A hydraulic motor drives a chain through a 10 mm side plate, and must be movable by 6 mm to tension it. We need the piece between motor and plate, 40 a year. It takes up the 15 mm between their faces.

From the motor's axis, x pointing away from the driven wheel:
- Motor: SAE A flange with a spigot of 82.55 x 6.35 mm and two 13.5 mm holes 106.4 apart, across x. An 82 x 2.5 O-ring lies round the spigot.
- Plate: a 48 mm shaft hole, and four slots for M10 screws that come from the far side. With the chain at its shortest, the screws stand at (8, ±76) and (-36, ±80).

Beyond the plate is the chain's oil bath, which takes in the shaft hole but not the four slots: these open into wells through the bath's case, which stand in the water. On the motor's side is water too, at up to 1.5 bar. Neither may leak past, wherever the motor stands. A jam pulls the chain with 6.6 kN.

The piece has to locate the motor, seal both faces and slide. I cut it from S355 plate by laser, and mill the seats.

On the motor's face, an 82.63 mm recess 6.85 deep takes the spigot, with a wider step at its mouth for the motor's O-ring. On the other face a groove, 74 to 84.4 mm across and 3.3 deep, holds a 4 mm O-ring against the plate. The shaft hole's edge, moved by 6 mm, reaches only 30 mm from the axis, so the ring always surrounds it. In the 15 mm thickness, 4.85 mm of steel remains between recess and groove.

The M12 threads for the motor and the four M10 threads lie outside the ring, so no hole leads from water to oil. The outline wraps closely round them. Four M10 screws at about 25 kN each hold 4 × 25 × 0.15 = 15 kN by friction, twice the jam's pull.

The model, in build123d:

```python
"""Motor spacer."""

from itertools import pairwise
from math import asin, atan2, cos, degrees, dist, radians, sin, tan
from build123d import *

SLIP = 0.04  # added to the recess's radius, so that the motor's spigot slides in
RING_BORE = 74
RING_GROOVE = 5.2
RING_SET = 3.3


def polar(r, angle, centre=(0, 0)):
    return (centre[0] + r * cos(radians(angle)), centre[1] + r * sin(radians(angle)))


def heading(a, b):
    return degrees(atan2(b[1] - a[1], b[0] - a[0]))


def ring(diameter, count, start=0, centre=(0, 0)):
    return [polar(diameter / 2, start + 360 * k / count, centre) for k in range(count)]


SAE_A_PILOT = 82.55
SAE_A_HOLES = 106.4
SAE_A_L = 6.35
PILOT_GROOVE = (3.4, 1.9)
SPACER_BORE = 48
MOTOR_SPACER_T = 15
SPACER_LUG_R = 14
SPACER_BOLTS = [(8, 76), (-36, 80), (-36, -80), (8, -76)]


def face_of(steps):
    """A face through (start, middle of an arc or None, end) steps, with straight lines between them."""
    edges = []
    for (a, mid, b), (c, _, _) in pairwise([*steps, steps[0]]):
        if mid:
            edges.append(Edge.make_three_point_arc(a, mid, b))
        if dist(b, c) > 1e-4:
            edges.append(Edge.make_line(b, c))
    face = Face(Wire(edges))
    return face if face.normal_at().Z > 0 else -face


def turn_at(a, b, c):
    return (heading(b, c) - heading(a, b) + 180) % 360 - 180


def rounded(points):
    """A polygon of (x, y) or (x, y, corner radius)."""
    steps = []
    for a, b, c in zip([points[-1], *points], points, [*points[1:], points[0]]):
        r, turn, way = (b[2] if len(b) > 2 else 0), turn_at(a, b, c), heading(a, b)
        start, hand = polar(-r * tan(radians(abs(turn) / 2)), way, b), 90 if turn > 0 else -90
        centre = polar(r, way + hand, start)
        steps.append((start, polar(r, way - hand + turn / 2, centre) if r else None, polar(r, way - hand + turn, centre)))
    return face_of(steps)


def tangents(circles):
    """Headings of the straight runs of a band that goes anticlockwise round circles (x, y, r); r < 0 is a hollow."""
    return [heading(a, b) - degrees(asin((b[2] - a[2]) / dist(a[:2], b[:2]))) for a, b in pairwise([*circles, circles[0]])]


def wrapped(circles, grow=0):
    circles = [(x, y, r + grow) for x, y, r in circles]
    ways, steps = tangents(circles), []
    for (x, y, r), come, go in zip(circles, [ways[-1], *ways], ways):
        sweep = (go - come) % 360 if r > 0 else -((come - go) % 360)
        steps.append((polar(r, come - 90, (x, y)), polar(r, come - 90 + sweep / 2, (x, y)) if r else None, polar(r, go - 90, (x, y))))
    return face_of(steps)


def chamfered(points):
    out = []
    for a, b, c in zip([points[-1], *points], points, [*points[1:], points[0]]):
        out += [polar(b[2], heading(b, p), b) for p in (a, c)] if len(b) > 2 else [b]
    return out


def half_section(points):
    return Plane.XZ * rounded(chamfered(points))


def facing(at, normal):
    return Location(Plane(at, z_dir=normal))


def turned(points):
    with BuildPart() as piece:
        revolve(half_section(points), Axis.Z)
    return piece.part


MOTOR_EARS = ring(SAE_A_HOLES, 2, 90)
MOTOR_SPACER = [(0, 0, 50), *[(x, y, SPACER_LUG_R) for x, y in SPACER_BOLTS]]


def tube(bore, d, height, start=0):
    return turned([(bore / 2, start), (d / 2, start), (d / 2, start + height), (bore / 2, start + height)])


with BuildPart() as piece:
    extrude(wrapped(MOTOR_SPACER), amount=MOTOR_SPACER_T)
    with Locations(facing((0, 0, 0), (0, 0, -1))):
        CounterBoreHole(SPACER_BORE / 2, SAE_A_PILOT / 2 + SLIP, SAE_A_L + 0.5)
        Hole(SAE_A_PILOT / 2 + PILOT_GROOVE[0], PILOT_GROOVE[1])
    add(tube(RING_BORE, RING_BORE + 2 * RING_GROOVE, RING_SET, MOTOR_SPACER_T - RING_SET), mode=Mode.SUBTRACT)
    with Locations(*SPACER_BOLTS):
        Hole(5)
    with Locations(*MOTOR_EARS):
        Hole(6)

result = piece.part
```
